Upper leg link of a small balancing robot, turned by a servo at the hip and hinged to a shin at the knee. Datum: hip axis, X to the knee, Z outboard, z = 0 on the link's inboard face; mm.

- Hip: two bearings 25 × 32 × 4, 2 apart, fixed in the body, carry the link. The nearest inner ring, 27.4 outside, starts at z = −0.5.
- Servo disc: 20 across, 2.5 thick, outer face at z = −4.3, four M3 threads on a 14 circle. Its centre screw's head is 5.7 across and 1.7 high.
- Knee at x = 120: two bearings 15 × 24 × 5 side by side, with 26 × 1.1 flanges outward.
- Near the knee, shins pass at z = −1.4 and z = 9.7.
- A body screw with a 5.5 head must be reached through (38.4, 4.0).
- Loads: 1.96 N·m from the servo; 3.3 N·m sideways at the hip.

Ten a year, indoors.

Two bearing fits decide how this link is made. It is printed flat in PETG with its hub up, then hub, knee seat and flange faces are machined, because a print alone will not hold a 0.08 mm press.

The hub is 25.08 mm across, for a press in the inner rings, with a 0.5 mm shoulder that touches only the ring. A 20.15 mm recess centres the servo's disc, and leaves a 2.5 mm wall. The inner rings squeeze the hub by 0.08 mm, which closes the recess by about 0.09 mm, so that about 20.06 mm is left for the 20 mm disc once the hub is in its rings. Bored at 20.06 mm, it would close to 19.97 mm and not take the disc. Four screws pass on 1.96 / (4 × 0.007) = 70 N each.

The link is 30 mm wide and 8.3 mm thick, which leaves room to both shins. A 7 mm hole lets the body screw and its key through. If solid, the section there sees about 3300 / 264 = 12.5 MPa from the side load.

At the knee, 0.4 mm recesses leave 7.5 mm between flanges that are 7.8 mm apart, so the bearings meet before the flanges clamp the plastic. The 3 mm wall round them is the weak spot, and needs a test.

The part in build123d (millimetres):

```python
"""Thigh A. Left front and right rear thigh. The body's two bearings carry its hub, and the servo's disc (the horn) in the hub turns it."""

from math import radians, sin
from build123d import *

M3_CLEAR = 3.4
BUTTON_HEAD_BORE = 6.2
LEAD_IN = 0.3
DRIVER_WAY = 7.0  # the hole through which a key reaches a screw behind a thigh
BODY_H, BODY_R = 64.0, 25.0
BODY_D = 120.0  # two servos end to end
CAP_X = 78.3
CORNER_Y, CORNER_Z = BODY_D / 2 - BODY_R, BODY_H / 2 - BODY_R  # centre of a rounded corner
CAP_SCREW_R = 20.6
CAP_SCREWS = [(y * (CORNER_Y + CAP_SCREW_R * sin(radians(45))), z * (CORNER_Z + CAP_SCREW_R * sin(radians(45)))) for z in (-1, 1) for y in (-1, 1)]
HIP_Y = 17.5
THIGH_L = 120.0
LINK_W = 30.0
LINK_T = 8.3
THIGH_LEAN = 62.0
HIP_GAP = 0.5
PIVOT_OUT = 24.0
PIVOT_W = 5.0
PIVOT_FLANGE_D, PIVOT_FLANGE_T = 26.0, 1.1
HUB_D = 25.0
HUB_W = 4.0
HUB_RING = 27.4
HIP_SPACER_L = 2.0
PRESS = 0.08  # the knee bearings in their seat, and the hub in its inner rings
PIVOT_SEAT = PIVOT_OUT - PRESS
HIP_STACK = 2 * HUB_W + HIP_SPACER_L
SEAT_X = CAP_X - HIP_STACK
HUB_L = HIP_GAP + HIP_STACK
THIGH_X = CAP_X + HIP_GAP  # the link's inboard face, from the middle of the body
FLANGE_FLOAT = 0.3
KNEE_STACK = 2 * PIVOT_W  # the knee's bearings lie against each other
SPOT_D, SPOT_DEPTH = PIVOT_FLANGE_D + 0.4, (LINK_T + FLANGE_FLOAT + 2 * PIVOT_FLANGE_T - KNEE_STACK) / 2  # milled faces under the flanges
JOURNAL_LEAD_IN = 0.6
SERVO_H = 37.0
SERVO_GAP = 0.8  # from the top of the case to the hub and its bearing
SERVO_X = SEAT_X - SERVO_GAP - SERVO_H  # underside of the case
SPLINE_Z = 38.5
SPLINE_L = 4.0
HORN_D = 20.0
HORN_WEB = 1.5
HORN_PCD = 14.0
HORN_SEAT_Z = 5.2  # screw heads in the thigh
HORN_RECESS = HORN_D + 0.15  # centres the servo on the hip's bearings; closes by about 0.09 once the hub is pressed in
HORN_DROP = THIGH_X - SERVO_X - SPLINE_Z - SPLINE_L - HORN_WEB  # the horn's face, under the thigh's face
UP = (Align.CENTER, Align.CENTER, Align.MIN)
DOWN = (Align.CENTER, Align.CENTER, Align.MAX)


def link_outline(length):
    with BuildSketch() as outline:
        with Locations((length / 2, 0)):
            SlotCenterToCenter(length, LINK_W)
    return outline.sketch


def circles(part, diameter):
    return [e for e in part.edges().filter_by(GeomType.CIRCLE) if abs(2 * e.radius - diameter) < 1e-3]


cap_screw = Vector(CAP_SCREWS[1][0] - HIP_Y, -CAP_SCREWS[1][1]).rotate(Axis.Z, THIGH_LEAN - 90)
with BuildPart() as thigh:
    extrude(link_outline(THIGH_L), LINK_T)
    Cylinder(HUB_RING / 2, HIP_GAP, align=DOWN)  # shoulder for the inner ring
    Cylinder((HUB_D + PRESS) / 2, HUB_L, align=DOWN)
    with Locations((0, 0, -HORN_DROP)):
        Cylinder(HORN_RECESS / 2, HUB_L, align=DOWN, mode=Mode.SUBTRACT)
        Cylinder(BUTTON_HEAD_BORE / 2, 2.2, align=UP, mode=Mode.SUBTRACT)  # room for the horn's centre screw
    chamfer(thigh.edges().group_by(Axis.Z)[0], JOURNAL_LEAD_IN)
    with Locations((0, 0, LINK_T)):
        with PolarLocations(HORN_PCD / 2, 4):
            CounterBoreHole(M3_CLEAR / 2, BUTTON_HEAD_BORE / 2, LINK_T - HORN_SEAT_Z)
        with Locations(cap_screw):  # the body screw and its key pass here
            Hole(DRIVER_WAY / 2)
        with Locations((THIGH_L, 0)):
            CounterBoreHole(PIVOT_SEAT / 2, SPOT_D / 2, SPOT_DEPTH)
    with Locations((THIGH_L, 0)):
        Cylinder(SPOT_D / 2, SPOT_DEPTH, align=UP, mode=Mode.SUBTRACT)
    chamfer(circles(thigh, PIVOT_SEAT), LEAD_IN)

result = thigh.part
```
